- Task: press a copper wire of 2.5 to 10 mm² against the floor of a round hole in a brass terminal.
- Datum: the floor of that hole, on the screw's axis; z toward the fitter.
- Hole: 5.3 mm in diameter, across the screw's axis.
- Thread in the brass: M5 x 0.8, from z = 5.3 to 10.15 mm.
- Plastic front wall: inner face at z = 18.65 mm, with a 7 mm screwdriver hole. The space behind it is 9.1 mm wide.
- Motion: from closed on the empty floor to at least 5 mm open. Fully open, the screw must still be in its thread and unable to fall out.
- Strands must not be cut.
- Flat screwdriver, pushed with 150 N.
- Dry air at 50 °C; 120,000 a year.

At 120,000 a year the screw is cold headed from C10C, slotted, thread rolled and blackened.

- **Tip:** a ball of 4.0 mm, with no edge to cut strands. A ball as wide as the blank for the thread, 4.5 mm, could not be put in: the M5 thread in the brass is only 4.13 mm wide inside, 0.37 mm too narrow. This one passes with 0.13 mm to spare. Heading draws the end of the blank down to this size, with a stem 0.25 mm long behind the ball, and the thread starts 2.25 mm from the tip.
- **Length:** 11 mm under the head. Closed on the empty floor, the head stays 0.85 mm clear of the brass.
- **Head:** 8.5 mm wide, too big for the 7 mm hole, and 2.5 mm high. It meets the front wall after 18.65 - 2.5 - 11 = 5.15 mm of travel. Then 2.75 mm of thread, over three turns, is still engaged.
- **Slot:** 1.2 mm wide and 1.2 mm deep, for a flat screwdriver.

Only thread friction holds the screw, so it needs retightening at service.

The part in FreeCAD (millimetres):

```python
"""Clamp screw.

The origin is on the axis, under the head, with z toward the fitter.
Closed on the empty floor, it lies at z = 11 mm from the brief's datum.
"""

import FreeCAD as App
import Part
from FreeCAD import Vector

DRIVER_SLOT = 1.2
CLAMP_D, CLAMP_LEAD, CLAMP_L, CLAMP_HEAD_D, CLAMP_HEAD_H, CLAMP_HEAD_R = 5, 0.8, 11, 8.5, 2.5, 0.4
BALL_D, CLAMP_SLOT_DEPTH = 4, 1.2  # the ball end closes on the floor of the bore and has no edge to cut strands
BLANK_D, STEM_L = 4.5, 0.25  # the blank's end is drawn down to the ball, which passes the thread in the brass

ball_centre = Vector(0, 0, BALL_D / 2 - CLAMP_L)
thread_start = ball_centre + Vector(0, 0, STEM_L)

neck = Part.makeCylinder(BLANK_D / 2, CLAMP_LEAD, Vector(0, 0, -CLAMP_LEAD))
ball = Part.makeSphere(BALL_D / 2, ball_centre, Vector(0, 0, 1), -90, 0, 360)
stem = Part.makeCylinder(BALL_D / 2, STEM_L, ball_centre)
thread = Part.makeCylinder(CLAMP_D / 2, CLAMP_L - BALL_D / 2 - STEM_L - CLAMP_LEAD, thread_start)  # M5

head = Part.makeCylinder(CLAMP_HEAD_D / 2, CLAMP_HEAD_H)
top_edge = [e for e in head.Edges if e.BoundBox.ZMin > CLAMP_HEAD_H - 0.01]
head = head.makeFillet(CLAMP_HEAD_R, top_edge)

screw = thread.multiFuse([ball, stem, neck, head]).removeSplitter()

# the slot runs out past both sides of the head
slot_l = CLAMP_HEAD_D + 2
slot = Part.makeBox(
    slot_l, DRIVER_SLOT, CLAMP_SLOT_DEPTH + 1,
    Vector(-slot_l / 2, -DRIVER_SLOT / 2, CLAMP_HEAD_H - CLAMP_SLOT_DEPTH),
)
screw = screw.cut(slot)

result = screw
Part.show(result)
```
